- Turns a micro servo's motion into the pull that closes a small robot's thumb.
- Datum: the servo's shaft axis, z = 0 at the underside of its ears.
- Servo shaft: 21-tooth spline, 4.8 mm across, from z = 11.0 to 13.8, with an M2 thread in its end. The servo's turret below it ends at z = 10.8.
- Link to the thumb: acetal, 2 mm thick, runs just above z = 15.35. It pivots on a steel shoulder screw, shoulder 3 mm across and 2.2 mm long, with a 2 mm thread-forming end, 4 mm long, 12.5 mm from the shaft axis.
- Torque: 0.2 N m at stall. Travel: 46.5°.
- Dry indoor use, no lubrication.
- Needed: 6,000 a year.

A short arm has to grip a fine spline, hold a pivot screw and run dry against a link. Acetal does all three, and moulding forms the 21 teeth at no extra cost. The link is acetal too, and under load acetal wears and squeaks against itself. Here the screw's steel shoulder carries the pull and leaves the link 0.2 mm of play, so the two faces only brush.

The arm is 5 mm wide and 3 mm thick. At stall the link loads the pivot with 0.2 / 0.0125 = 16 N across the arm. Where the arm leaves the 8 mm hub, 8.5 mm from the pivot, that bends it to 136 / 12.5 = 11 MPa, far below what acetal bears.

The hub and the pivot end each stand 1 mm deeper than the arm. This gives the spline about 2.45 mm of grip while staying clear of the turret, and gives the pivot screw its full 4 mm of thread. The splined bore stops 1.45 mm below the top. That floor, with a 2.3 mm hole, takes the head of the screw into the shaft.

The part in build123d (millimetres):

```python
"""Crank. In the micro servo's frame, pointing to +x."""

import math
from build123d import *

CASE_Z = 18
FORK_PLAY = 0.1
FORK_Z = CASE_Z + FORK_PLAY / 2
CLEAR = 2.3
PILOT = 1.6
CRANK = 12.5
MICRO_UP = 6.8
STANDOFF = 15
CRANK_Y = (-9.3, -12.3)
Z = Vector(0, 0, 1)


def polar(r, angle, x=0.0, y=0.0):
    return x + r * math.cos(math.radians(angle)), y + r * math.sin(math.radians(angle))


def outline(points, inset=0.0):
    """A closed wire through corners (x, y) or (x, y, radius), moved inward by inset."""
    spots = [Vector(p[0], p[1]) for p in points]
    sense = math.copysign(1, sum(a.cross(b).Z for a, b in zip(spots, spots[1:] + spots[:1])))
    corners = []
    for k, p in enumerate(points):
        a, b = (spots[k] - spots[k - 1]).normalized(), (spots[(k + 1) % len(spots)] - spots[k]).normalized()
        turn = math.atan2(a.cross(b).Z, a.dot(b))
        left = Z.cross(a + b).normalized()
        at = spots[k] + left * (sense * inset / math.cos(turn / 2))
        r = max(p[2] - inset * sense * math.copysign(1, turn), 0.2) if len(p) > 2 and p[2] else 0
        run, sag = r * abs(math.tan(turn / 2)), math.copysign(r / math.cos(turn / 2) - r, turn)
        corners.append((at - a * run, at + left * sag, at + b * run))
    edges = []
    for (start, middle, end), following in zip(corners, corners[1:] + corners[:1]):
        if (end - start).length > 1e-6:
            edges.append(Edge.make_three_point_arc(start, middle, end))
        if (following[0] - end).length > 1e-6:
            edges.append(Edge.make_line(end, following[0]))
    return Wire(edges)


def prism(points, start, end, plane=Plane.XY, inset=0.0, draft=0.0):
    """The outline swept along the plane's normal; with draft it narrows toward its end."""
    foot = plane.offset(start) * outline(points, inset)
    if not draft:
        return Solid.extrude(Face(foot), plane.z_dir * (end - start))
    return Solid.make_loft([foot, plane.offset(end) * outline(points, inset + abs(end - start) * math.tan(math.radians(draft)))], ruled=True)


def rod(at, d, start, end, plane=Plane.XY, draft=0.0):
    """A pin of diameter d at its start, along the plane's normal; with draft it narrows toward its end."""
    foot, length = Plane(plane.from_local_coords((*at, start)), z_dir=plane.z_dir * math.copysign(1, end - start)), abs(end - start)
    return Solid.make_cone(d / 2, d / 2 - length * math.tan(math.radians(draft)), length, foot) if draft else Solid.make_cylinder(d / 2, length, foot)


def cut(*shapes):
    add(list(shapes), mode=Mode.SUBTRACT)


EAR_Y = FORK_Z - STANDOFF
MICRO_SPLINE = 4.8
MICRO_TOP = MICRO_UP + 7  # end of the micro servo's spline above its ears' underside


def micro_spline(play=0.0):
    return [polar(MICRO_SPLINE / 2 + play - 0.25 * (k % 2), 360 * k / 42) for k in range(42)]


low, top = EAR_Y - CRANK_Y[0], EAR_Y - CRANK_Y[1]
with BuildPart() as crank:
    with BuildSketch(Plane.XY.offset(low)):
        Circle(4)
        SlotCenterPoint((CRANK / 2, 0), (CRANK, 0), 5)
    extrude(amount=top - low)
    add([rod((0, 0), 8, low, low - 1, draft=2), rod((CRANK, 0), 5, low, low - 1, draft=2)])
    cut(prism(micro_spline(0.02), low - 1, MICRO_TOP + 0.1), rod((0, 0), CLEAR, 0, 20), rod((CRANK, 0), PILOT, 0, 20))

result = crank.part
```
